Inside a brush motor, two arc magnets are glued into a steel can. I need one part that puts them in the right place, both along the axis and in angle, to within half a degree.

The datum is the face of the end plate. The can's bore is 56.5 mm, drawn to H11 and so up to 56.69 mm, with a keyway at 0 degrees, 4 mm wide and reaching a radius of 29.7 mm. The plate has a cast hole at 180 degrees, 24.5 mm from the axis and over 4 mm deep, 3.3 mm wide at its mouth and narrowing to 3 mm, and the plate must be clocked to the can too.

The magnets are 44.2 by 56.4 mm and span 140 degrees, centred on 0 and 180. They must start 3.2 mm from the plate. Spinning windings, 40 mm across, come up to that same height. M5 bolts pass at ±90 degrees, 25 mm out. The motor can reach 130 °C. Volume: 20,000 a year.

The base is a ring 3.2 mm high, so magnets standing on it start at the right height. It is 56.3 mm outside, to enter the can, and 41.5 mm inside, which clears the windings and still supports the full thickness of the magnets.

Angle comes from a 3.8 mm key in the can's keyway. The 0.2 mm of play, 29 mm out, is about 0.2 degrees either way. Four ribs, 2 mm thick and 10 mm high, stand 0.1 mm off the magnets' edges, which by itself would add 0.23 degrees. A plain ring would also have 0.1 mm of play all round in the can, so it could shift sideways and turn another 0.2 degrees. Together that is over 0.6 degrees, which misses the half degree. In the widest can a plain ring would have 0.2 mm of play all round, and magnets glued against the bore stand 0.24 mm off the ribs, which would make about 1.1 degrees. So the ring's rim has four crush ribs, 0.3 mm high, midway between the key, the slots and the peg. A 56.5 mm bore crushes them by 0.2 mm and the widest still by 0.1 mm, which centres the ring. Each of the magnets' four ribs has a bead of the same height on the side facing its magnet, which crushes as the magnet is pushed in and takes up the gap: in the widest can, 0.3 mm of bead fills 0.24 mm. Only the key's 0.2 degrees is then left. The can's designer is asked for a 0.5 mm chamfer where the bore begins, so that its edge doesn't shave the crush ribs off. A tapered peg, 2.5 mm long, drops into the plate's hole and clocks it to the can. Slots 6 mm wide, open outward, let the bolts pass.

Key, ribs and peg in one piece call for moulding. Glass-filled PA6 keeps its shape in the heat, and the V0 grade suits a motor.

The part in CadQuery (millimetres):

```python
"""Magnet spacer. Keyed to the can and pegged to the motor plate, on which it stands at z = 0; the magnets stand on its ring, between its ribs"""

import math
import cadquery as cq

GASKET_SEAT = 0.8
FACE_AT = 83.5
M5_CLEAR = 5.5
MOULD_DRAFT = 0.7
CAN_AT = FACE_AT + GASKET_SEAT
TIE_R = 25
TIES = [(0, TIE_R), (0, -TIE_R)]
CAN_BORE = 56.5
KEYWAY_W, KEYWAY_R, KEY_PLAY = 4, 29.7, 0.2  # one keyway through the can clocks magnets and brushes
MOTOR_PLATE_T = 3.5
STACK_AT = 98
LAMINATION_T = 0.5
LAMINATIONS = 64
STACK_L = LAMINATIONS * LAMINATION_T
MAGNET_BORE = 44.2
MAGNET_ARC = 140
MAGNET_L = 46
MAGNET_AT = STACK_AT + (STACK_L - MAGNET_L) / 2
SPACER_AT = CAN_AT + MOTOR_PLATE_T
SPACER_BORE, SPACER_RIB, SPACER_RIB_H, PEG_D, PEG_L, PEG_R = 41.5, 2, 10, 3, 2.5, 24.5
CRUSH = 0.3  # height of the crush ribs and beads: more than the play in the widest can
BRUSH_PLATE_D = 55.8


def tan(degrees):
    return math.tan(math.radians(degrees))


def key(height):
    """The lug of a moulding in the can's keyway."""
    r0, r1 = BRUSH_PLATE_D / 2 - 1, KEYWAY_R - 0.3
    return (
        cq.Workplane(origin=((r0 + r1) / 2, 0, 0))
        .rect(r1 - r0, KEYWAY_W - KEY_PLAY)
        .extrude(height, taper=MOULD_DRAFT)
    )


def tie_notch(x, y, height):
    """A notch round a tie, widening upwards by the draft."""
    width, growth = M5_CLEAR + 0.5, 2 * height * tan(MOULD_DRAFT)
    return (
        cq.Workplane(origin=(x, y + math.copysign(M5_CLEAR / 2, y), 0))
        .slot2D(M5_CLEAR + width, width, 90)
        .workplane(offset=height)
        .slot2D(M5_CLEAR + width + growth, width + growth, 90)
        .loft(ruled=True)
    )


outside, floor = CAN_BORE - KEY_PLAY, MAGNET_AT - SPACER_AT

spacer = cq.Workplane().circle(outside / 2).extrude(floor, taper=MOULD_DRAFT).union(key(floor))
spacer = spacer.cut(
    cq.Workplane(obj=cq.Solid.makeCone(SPACER_BORE / 2, SPACER_BORE / 2 + floor * tan(MOULD_DRAFT), floor))
)
for x, y in TIES:
    spacer = spacer.cut(tie_notch(x, y, floor))

# crush ribs that centre the ring in the can
spacer = spacer.union(
    cq.Workplane()
    .polarArray(outside / 2 - CRUSH, 45, 360, 4)
    .polygon(4, 4 * CRUSH)
    .extrude(floor, taper=MOULD_DRAFT)
)

rib_outline = (
    cq.Sketch().rect((outside - MAGNET_BORE) / 2 - 1, SPACER_RIB).vertices().fillet(0.5)
)
rib_r = (MAGNET_BORE + outside) / 4
for side in (-1, 1):
    rib = (
        cq.Workplane(origin=(rib_r, side * (SPACER_RIB + KEY_PLAY) / 2, floor))
        .placeSketch(rib_outline)
        .extrude(SPACER_RIB_H, taper=MOULD_DRAFT)
    )
    # beads that the magnets crush; their draft leads the magnets in
    bead = (
        cq.Workplane(origin=(rib_r, side * (KEY_PLAY / 2 + CRUSH), floor))
        .polygon(4, 4 * CRUSH)
        .extrude(SPACER_RIB_H, taper=MOULD_DRAFT)
    )
    rib = rib.union(bead)
    for turn in (0, 180):
        spacer = spacer.union(rib.rotate((0, 0, 0), (0, 0, 1), side * MAGNET_ARC / 2 + turn))

peg = cq.Solid.makeCone(
    PEG_D / 2 - PEG_L * tan(5), PEG_D / 2, PEG_L, pnt=cq.Vector(-PEG_R, 0, -PEG_L)
)
spacer = spacer.union(cq.Workplane(obj=peg))

result = spacer
```
